- A sheet guard rests on two welded steel brackets, and this piece is the seat on top of each; 120 a year.
- Below: the end of an upright 40 mm square tube with a 2 mm wall, to be welded.
- Above: the guard's folded lower lip, 2 thick and 28 deep, whose front is flush with the tube's. Its M6 screws sit 20 behind the front, on the tube's middle line.
- The guard must come off with ordinary tools, and its nuts, 10 across flats, must be reachable from below.
- Load: 90 N of guard, and 200 N more if someone leans on it.
- Coolant mist; the bracket is powder coated after welding.

The tube's own end can't take the screws, because nuts inside it would be out of reach. So the cap is wider than the tube: a flat plate 100 x 40 x 5, which overhangs it by 30 on each side.

Two 6.6 mm holes stand 37 from the middle. That puts each screw 17 outside the tube's wall, and a 10 mm nut still has about 11 mm beside it for the weld and a spanner. Front to back the cap is exactly as deep as the tube, with the same 4 mm corner radius, so nothing sticks out beyond the guard's face.

It also closes the tube against coolant. At 5 mm the overhangs hardly bend under 290 N, and the plate stands up to welding onto a 2 mm wall. I cut it by laser from S235, holes included, and tumble it to take off the edges before welding.

The part in CadQuery (millimetres):

```python
"""Bracket cap."""

import cadquery as cq

CLEAR = {3: 3.4, 4: 4.5, 5: 5.5, 6: 6.6, 8: 9, 10: 11}  # ISO 273, medium
BRACKET_R = 4
BRACKET_CAP, BRACKET_CAP_HOLES = (100, 40, 5), [(-37, 0), (37, 0)]


def make_bracket_cap():
    return (
        cq.Workplane("XY")
        .rect(*BRACKET_CAP[:2])
        .extrude(-BRACKET_CAP[2])
        .edges("|Z")
        .fillet(BRACKET_R)
        .faces(">Z")
        .workplane(origin=(0, 0, 0))
        .pushPoints(BRACKET_CAP_HOLES)
        .hole(CLEAR[6])
    )


result = make_bracket_cap()
```
